The dip scale of a compass lies on the floor of a round well 57 mm across, and a black pendulum pointer swings over it with its tip 24.2 mm from the centre and its underside 1.2 mm above the floor. It must show 90 degrees either side of the -x direction in single degrees, and let itself be zeroed by about half a degree at assembly. A central post with a 4 mm neck and a 5.5 mm flange holds it down, and M1.6 screws pass through it into the floor at (11.5, -9.6), (8.3, 18.9), (5.2, 5.6) and (18.3, 9.6) mm; 2,000 a year are needed, legible for years behind glass and non-magnetic.

A flat disc of 0.6 mm aluminium 5052-H32 takes half of the height under the pendulum and leaves 0.6 mm of air. It is laser cut to 56.8 mm, 0.1 mm clear of the well all round.

The 181 strokes are engraved 0.15 mm wide, then the disc is anodised and the strokes are filled with black. At the pointer's tip one degree is 24.2 x 0.01745 = 0.42 mm, so clear metal shows between strokes. All end at 25.8 mm. They start at 23.6 mm for single degrees, 23 for fives and 22.5 for tens, so the tip always lies over them.

The screw holes are 2 mm for M1.6 screws. That 0.2 mm of room, at the outermost screws 20.6 mm from the centre, lets the disc turn by 0.2 / 20.6 = 0.56 degree either way for zeroing. The centre hole is 4.4 mm, and the flange covers it.

The model, in FreeCAD:

```python
"""Dial."""

from math import cos, radians, sin, tan

import FreeCAD as App
import Part
from FreeCAD import Vector

DIAL_D = 56.8
DIAL_T = 0.6
TICK_W, TICK_ANGLE = 0.15, 60  # the cutter's angle
TICK_DEPTH = TICK_W / 2 / tan(radians(TICK_ANGLE / 2))
DIAL_TICKS = [(a, 22.5 if a % 10 == 0 else 23 if a % 5 == 0 else 23.6, 25.8) for a in range(90, 271)]
POST_CLEAR = 4.4
LOCK_ANGLE = -40
LEAF_SCREW_R = 15
LEVEL_R = 15.5
LEVEL_ANGLE = 47
EAR_R = 7.9
SMALL_CLEAR = 2


def polar(r, angle):
    return Vector(r * cos(radians(angle)), r * sin(radians(angle)), 0)


LEVEL_AT = polar(LEVEL_R, LEVEL_ANGLE)
EARS = [polar(EAR_R, a + LEVEL_ANGLE) for a in (60, 180, 300)]
LEVEL_SCREWS = [LEVEL_AT + ear for ear in EARS]
LEAF_SCREW = polar(LEAF_SCREW_R, LOCK_ANGLE)


def tick(angle, r0, r1, top):
    """A V-groove of a scale, which is filled with black after anodising."""
    x = r0 - TICK_W / 2
    a = Vector(x, -TICK_W, top + TICK_DEPTH)
    b = Vector(x, 0, top - TICK_DEPTH)
    c = Vector(x, TICK_W, top + TICK_DEPTH)
    groove = Part.Face(Part.makePolygon([a, b, c, a])).extrude(Vector(r1 - r0 + TICK_W, 0, 0))
    return groove.rotated(Vector(0, 0, 0), Vector(0, 0, 1), angle)


ticks = [tick(a, r0, r1, DIAL_T) for a, r0, r1 in DIAL_TICKS]

holes = [Part.makeCylinder(POST_CLEAR / 2, DIAL_T)]
holes += [Part.makeCylinder(SMALL_CLEAR / 2, DIAL_T, p) for p in [LEAF_SCREW, *LEVEL_SCREWS]]

dial = Part.makeCylinder(DIAL_D / 2, DIAL_T).cut(holes).cut(ticks)

result = dial
Part.show(result)
```
